A flat air cylinder presses a grinder on the work, and its rear eye needs an anchor under an aluminium block. Please design that anchor; we build 100 a year.

Take the eye's pin as origin. The block's flat underside is 9 above it. The block can be drilled for M4 screws from above. It ends 12 behind the pin, and the cylinder's body begins 13 in front. A moving part comes up to 16 below the pin. There is plenty of room sideways.

The eye is 10 wide with a radius of 6, for a 5 mm pin. In work the cylinder swings 5° away from the block and 1° toward it. It pulls forward with 435 N at 6 bar and pushes back with 482 N when the grinder is lifted, many times an hour. Grinding dust gets everywhere here.

It is a small clevis, milled from 6061 and anodised. Seen from the side it is 22 long with a round lower end, so it keeps inside the 12 and 13 mm limits and reaches 13 below the pin.

A slot of 10.4 takes the eye with 0.4 of play. The web over it is 2.5, which leaves 0.5 above the eye and enough for the 1° swing. The cheeks are 10.8 thick, more than the pin needs at 482 / (2 x 5 x 10.8) = 4.5 MPa, because each also takes an M4 thread from above. The pin is pressed into the cheeks, so the eye turns on it.

The screws sit 6 behind the pin. They clear its hole there, and they gain leverage: the pull tips the lug about its front edge, 17 away, with 435 x 9 = 3.9 N·m. That is 115 N a screw. The push gives about 430, still small for an M4.

CAD program (CadQuery, mm):

```python
"""Cylinder lug. The origin is not the eye's pin but a point 40 in front of it and 67 above; x points backward, z up, and the pin lies along y."""

import cadquery as cq

PITCH = {2.5: 0.45, 3: 0.5, 4: 0.7, 5: 0.8, 6: 1, 8: 1.25}
DOWEL_PRESS = 0.02
RING_H = 28
BLOCK_H = 20
PLATE_T = 10
BLOCK_TOP = -RING_H - PLATE_T
BLOCK_LOW = BLOCK_TOP - BLOCK_H
LUG_SCREW_BITE = 7
LUG_PIN, LUG_R, LUG_W, LUG_SCREW_X, LUG_SCREWS = (40, -67), 11, 32, 46, 21
LUG_WEB = 2.5
EYE_W = 10
EYE_PLAY = 0.4
EYE_PIN = 5
SMALL_M = 4


def tapped(body, points, m, depth):
    """A blind thread with its core hole."""
    return (
        body.pushPoints(points)
        .hole(m, depth)
        .pushPoints(points)
        .hole(m - PITCH[m], depth + 2 * PITCH[m])
    )


def lug_side():
    return (
        cq.Workplane("XZ", origin=(LUG_PIN[0], 0, BLOCK_LOW - LUG_R))
        .moveTo(-LUG_R, 0)
        .lineTo(-LUG_R, LUG_R)
        .lineTo(LUG_R, LUG_R)
        .lineTo(LUG_R, 0)
        .threePointArc((0, -LUG_R), (-LUG_R, 0))
        .close()
    )


x, z = LUG_PIN
part = (
    lug_side()
    .extrude(LUG_W / 2, both=True)
    .copyWorkplane(cq.Workplane("XZ", origin=(x, -LUG_W / 2, z)))
    .hole(EYE_PIN - DOWEL_PRESS, LUG_W)
)
part = part.cut(
    cq.Workplane("XY", origin=(x, 0, BLOCK_LOW - LUG_WEB))
    .rect(4 * LUG_R, EYE_W + EYE_PLAY)
    .extrude(-4 * LUG_R)
)
part = tapped(
    part.copyWorkplane(cq.Workplane("XY", origin=(0, 0, BLOCK_LOW))),
    [(LUG_SCREW_X, y) for y in (-LUG_SCREWS / 2, LUG_SCREWS / 2)],
    SMALL_M,
    LUG_SCREW_BITE + 1.5,
)

result = part
```
